A machine cabinet of about 260 kg, loaded, stands on four corner legs, and on uneven floor two of them may carry it all, about 1,300 N each. Design the rear leg, 80 a year. It stands on a foot plate and carries a frame rail whose underside is 639.9 mm higher. Rails 38.1 mm high meet its front and inner faces at the foot, and a 1.9 mm side panel is welded to its outer face. The removable rear panel, also 1.9 mm, lies against its back; the panel has 5.5 mm holes on the leg's centre line, 60, 318 and 576 mm above the foot. The workshop is dry and dusty.

The leg has to carry weight, offer flat faces for welding and hold a panel that comes off for service. Square tube in S235 does all three: 38.1 mm wide to match the rails, with a 2 mm wall. Its section is about 278 mm², so 1,300 N gives under 5 MPa; strength doesn't set the size.

It is sawn square to 639.9 mm, so both ends sit flat for welding. Three 3.8 mm holes go through the rear wall only, at the panel's heights. They take 4.8 mm tapping screws, which cut their own thread, so no nuts have to be placed inside a closed tube. The leg is powder coated together with the welded cabinet.

CAD program (build123d, mm):

```python
"""Rear leg."""

from build123d import *

REAR = (0, 1, 0)
BASE_Z = 107
TABLE_Z = 800
TABLE_T = 15
TUBE, TUBE_WALL, TUBE_R = 38.1, 2, 4  # inner frame
FRAME_TOP = TABLE_Z - TABLE_T
RING_Z = FRAME_TOP - TUBE  # underside of the frame rail that the leg carries
LEG_LENGTH = RING_Z - BASE_Z
REAR_SCREW_Z, REAR_SCREW_PILOT = (60, 318, 576), 3.8  # above the leg's foot


def outline(points, plane=Plane.XY):
    """A sketch through corners (u, v), or (u, v, radius) where they are rounded."""
    with BuildSketch(plane) as sketch:
        with BuildLine():
            Polyline(*[p[:2] for p in points], close=True)
        make_face()
        for u, v, radius in (p for p in points if len(p) == 3):
            fillet(sketch.vertices().sort_by_distance((u, v, 0))[0], radius)
    return sketch.sketch


def turned(points, mode=Mode.ADD):
    """Revolves the half section (radius, z) about Z."""
    revolve(outline(points, Plane.XZ), Axis.Z, mode=mode)


def sink(points, face, section):
    """Cuts a hole of the half section (radius, depth) at each point of a face that looks along face."""
    with BuildPart() as cutter:
        turned([(0, 0), *[(r, -depth) for r, depth in section]] + ([(0, -section[-1][1])] if section[-1][0] else []))
    with Locations(*[Plane(p, z_dir=face).location for p in points]):
        add(cutter.part, mode=Mode.SUBTRACT)


def holes(points, face, d, depth, lead_in=0):
    sink(points, face, [(d / 2 + lead_in, 0), (d / 2, lead_in), (d / 2, depth)] if lead_in else [(d / 2, 0), (d / 2, depth)])


def frame_tube(length):
    with BuildPart() as tube:
        with BuildSketch():
            RectangleRounded(TUBE, TUBE, TUBE_R)
            RectangleRounded(TUBE - 2 * TUBE_WALL, TUBE - 2 * TUBE_WALL, TUBE_R - TUBE_WALL, mode=Mode.SUBTRACT)
        extrude(amount=length)
    return tube.part


with BuildPart() as leg:
    add(frame_tube(LEG_LENGTH))
    holes([(0, TUBE / 2, z) for z in REAR_SCREW_Z], REAR, REAR_SCREW_PILOT, TUBE_WALL + 1)

result = leg.part
```
